A robot's forearm tube is thinner than the wrist joint that follows it. Design the piece that joins them. Set z = 0 at the tube's end face, positive toward the wrist.

- Tube: 75 outside, socket bore 68, 28.5 deep. Eight evenly spaced countersunk holes for M3×8 at z = -14; wall 3.5.
- Wrist joint: end face at z = 92.5, 79 across; a rubber band 9 wide over its screws brings it to 82. Its socket is 73 H7 and 10 deep, with eight such holes at z = 97, in line with the tube's, and a 3 mm wall. A slot from the end face, midway between two holes, takes a 3 mm pin at z = 97, so the joint fits only one way round.

The wrist end must keep out dust and splashes. A bundle of leads under 10 mm thick passes through. Bending is about 40 N·m at z = 0. A strap 84 wide lies round the outside up to z = 10. We build 300 arms a year, one in each.

It is round throughout, so it is turned from 6061 tube, then drilled and tapped. The outside stays at 75 mm for the first 10 mm, where the strap lies, and then widens evenly to 82.

Each end is a spigot with 0.06 mm of play. The bore is 57 mm behind the tube and 62 behind the wrist, which leaves 5.5 mm of wall at both rings of screws. The M3×8 screws reach about 5 mm into that, so the threads can run right through and no screw end stands among the leads. At the wrist, water could creep along such threads past the O-ring, so the screws go in with medium threadlocker, which also seals them.

The wrist spigot steps down to 69 mm at its tip. A 1.5 mm O-ring lies in the step and is squeezed against the socket's floor. A hole beside the threads takes the 3 mm pin.

At the tube spigot, 40 N·m over 15,500 mm³ is under 3 MPa before the threads, so the wall is set by the screws.

The part in FreeCAD (millimetres):

```python
"""Wrist sleeve. z runs along the forearm from J3, the elbow's axis, toward J4, the wrist's first axis. The tube's end face, z = 0 in the brief, lies at z = 472 here."""

import math
import FreeCAD as App
import Part
from FreeCAD import Vector

FOREARM = 626  # J3 to J4
SLIP = 0.06  # play of a spigot or a bonded seat, taken off the shaft
PIN_GRIP = 0.02
LEAD = 0.5  # lead-in chamfer
SQUEEZED = 0.8  # an O-ring's groove is this part of its cord deep
CORD, CORD_GROOVE = 1.5, 2  # O-ring at the tip of the wrist spigot, and the width of its step
KEY_PIN, KEY_LONG, KEY_PROUD = 3, 6, 2.5  # the pin that clocks the wrist spigot: diameter, length, and how far it stands out


class Seat:
    """A socket on a spigot, held by a ring of radial countersunk screws."""

    def __init__(self, spigot, screw, count):
        self.spigot, self.screw = spigot, screw
        self.angles = [(k + 0.5) * 360 / count for k in range(count)]


class Joint:
    """One size of joint. z points to the output and starts at the housing's front; x points along the branch."""

    def __init__(self, barrel, branch, band, socket):
        self.branch, self.band = branch, band
        self.neck = barrel - 2  # the branch's diameter
        self.seat = Seat(*socket)
        self.mouth = branch + band / 2  # end of the branch


WRIST = Joint(barrel=84, branch=57, band=9, socket=(73, 3, 8))
FORE_D = 75
FORE_LAP = 28
FORE_SEAMS = (105, 472)  # from J3
FORE_SEAT = Seat(68, 3, 8)
SLEEVE_BORE, SLEEVE_MOUTH = 57, 62
FORE_STRAP = (398, 482)


def polar(r, angle):
    return r * math.cos(math.radians(angle)), r * math.sin(math.radians(angle))


def section(points):
    """Half the section of a round piece, as (radius, z)."""
    corners = [Vector(r, 0, z) for r, z in points]
    return Part.Face(Part.makePolygon(corners + corners[:1]))


def drill(r, angle, z, d, depth):
    """A radial hole that goes inward from radius r."""
    x, y = polar(r, angle)
    return Part.makeCylinder(d / 2, depth, Vector(x, y, z), Vector(-x, -y, 0))


def spigot_holes(seat, z, wall):
    """Threads through a spigot's wall."""
    return [drill(seat.spigot / 2, a, z, seat.screw, wall + 0.5) for a in seat.angles]


def key_hole(j, z):
    """A dowel is pressed in here."""
    return drill(j.seat.spigot / 2, 0, z, KEY_PIN - PIN_GRIP, KEY_LONG - KEY_PROUD)


def spigot_section(d, z, long):
    """A spigot from its shoulder at z to its chamfered tip."""
    r, way = (d - SLIP) / 2, math.copysign(1, long)
    return [(r, z), (r, z + long - way * LEAD), (r - LEAD, z + long)]


def sealed_spigot(j, z, short=0.2):
    """A joint's spigot from the socket's mouth at z to its tip, with the step in which the O-ring lies against the socket's floor."""
    step, land = j.band + 1 - SQUEEZED * CORD, j.seat.spigot / 2 - CORD_GROOVE
    return [*spigot_section(j.seat.spigot, z, step), (land, z + step), (land, z + j.band + 1 - short)]


FORE_SCREWS = (FORE_SEAMS[0] + FORE_LAP / 2, FORE_SEAMS[1] - FORE_LAP / 2)


def wrist_sleeve_section():
    j, seam, end = WRIST, FORE_SEAMS[1], FOREARM - WRIST.mouth
    spigot = sealed_spigot(j, end)
    return [(SLEEVE_BORE / 2, seam - FORE_LAP), *spigot_section(FORE_SEAT.spigot, seam, -FORE_LAP)[::-1], (FORE_D / 2, seam), (FORE_D / 2, FORE_STRAP[1]), (j.neck / 2, end),
            *spigot, (SLEEVE_MOUTH / 2, spigot[-1][1]), (SLEEVE_MOUTH / 2, seam + 12), (SLEEVE_BORE / 2, seam + 7)]


def make_wrist_sleeve():
    sleeve = section(wrist_sleeve_section()).revolve(Vector(0, 0, 0), Vector(0, 0, 1), 360)
    holes = spigot_holes(FORE_SEAT, FORE_SCREWS[1], (FORE_SEAT.spigot - SLEEVE_BORE) / 2)
    holes += spigot_holes(WRIST.seat, FOREARM - WRIST.branch, (WRIST.seat.spigot - SLEEVE_MOUTH) / 2)
    holes.append(key_hole(WRIST, FOREARM - WRIST.branch))
    return sleeve.cut(holes)


result = make_wrist_sleeve()
Part.show(result)
```
